Each front leg of a 6.5 kg drone needs a foot that grips wet roofs and takes the knock of landing. Two go on an aircraft, so 160 a year.

Heights are in mm from the ground, x forward. The leg ends at height 12 in a streamlined outline, round end forward, from x 150 back to x 69 and about 10 thick. The leg is hollow and open below, with a 1.2 wall; inside, it is free up to height 19. Towards the rear edge the hollow narrows to nothing.

The worst touchdown puts 163 N on one foot, sometimes with sideways drift. It stands in grass, water and sun, from −10 to 50 °C, and mustn't come off in flight.

Grip, weather and a soft landing all point to rubber, and EPDM stands sun and water. I press it in a simple mould, which 160 feet a year can carry for a piece this small.

The foot continues the leg's outline at the top, so there is no step in the airflow, and draws in towards the ground: 5 mm shorter at each end and rounded at the lower edge. That leaves about 320 mm² on the ground. At 163 N the pressure is 0.5 MPa, which a solid 12 mm block of rubber takes by squashing a little.

A flat glued joint would peel when the aircraft drifts. So a plug stands 6 mm up into the hollow leg, 0.15 mm clear of its wall for the glue, and takes the side load. The plug stops 22 mm short of the rear edge, where it is still about 3.4 mm thick; any further back it would become a flap too thin to push in.

CAD program (CadQuery, mm):

```python
"""Front foot."""

import math
import cadquery as cq

FAR = 1500  # beyond every piece
WALL = 1.2
BOND = 0.15
EDGE = 0.9
FOOT_H, FOOT_PLUG = 12, 6
FRONT_LEG = [(FOOT_H, 150, 69, 0.12), (190, 174, 67, 0.12)]


def half_thickness(u, chord, thick):
    """NACA four-digit thickness at the share u of the chord, with a blunt trailing edge."""
    return 5 * thick * chord * (0.2969 * math.sqrt(u) - 0.126 * u - 0.3516 * u ** 2 + 0.2843 * u ** 3 - 0.1036 * u ** 4) + u * EDGE / 2


def aerofoil(z, lead, trail, thick, inset=0.0):
    """A symmetric section at height z; with inset, the room inside a skin that thick."""
    chord = lead - trail
    last = max(k / 500 for k in range(150, 501) if half_thickness(k / 500, chord, thick) >= inset + 0.4)
    nose = lead - 1.3 * inset
    side = []
    for k in range(1, 9):
        u = last * (k / 8) ** 2 + 1.3 * inset / chord * (1 - k / 8)
        slope = math.atan((half_thickness(u + 0.001, chord, thick) - half_thickness(u, chord, thick)) / (0.001 * chord))
        x = lead - u * chord - inset * math.sin(slope)
        side.append((x, half_thickness(u, chord, thick) - inset * math.cos(slope)))
    outline = [(x, -y) for x, y in reversed(side)] + [(nose, 0)] + side
    return (
        cq.Workplane("XY", origin=(0, 0, z))
        .spline(outline, parameters=[float(k) for k in range(17)])
        .close()
        .val()
    )


def fin(rows, inset=0.0):
    """An upright leg through rows of z, leading edge, trailing edge and thickness."""
    sections = [aerofoil(z, lead, trail, thick, inset) for z, lead, trail, thick in rows]
    return cq.Workplane(obj=cq.Solid.makeLoft(sections, len(rows) == 2))


_, lead, trail, thick = FRONT_LEG[0]

pad = fin([
    (z, lead - back, trail + back, thick * full)
    for z, back, full in ((0, 5, 0.7), (1.5, 2.6, 0.85), (4, 1.3, 0.95), (8, 0.6, 0.98), (FOOT_H, 0, 1))
])

plug = fin([(z, lead, trail, thick) for z in (FOOT_H - 1, FOOT_H + FOOT_PLUG)], WALL + BOND).intersect(
    cq.Workplane("XY").box(FAR, FAR, FAR, centered=(False, True, True)).translate((trail + 22, 0, 0))
)

result = pad.union(plug)
```
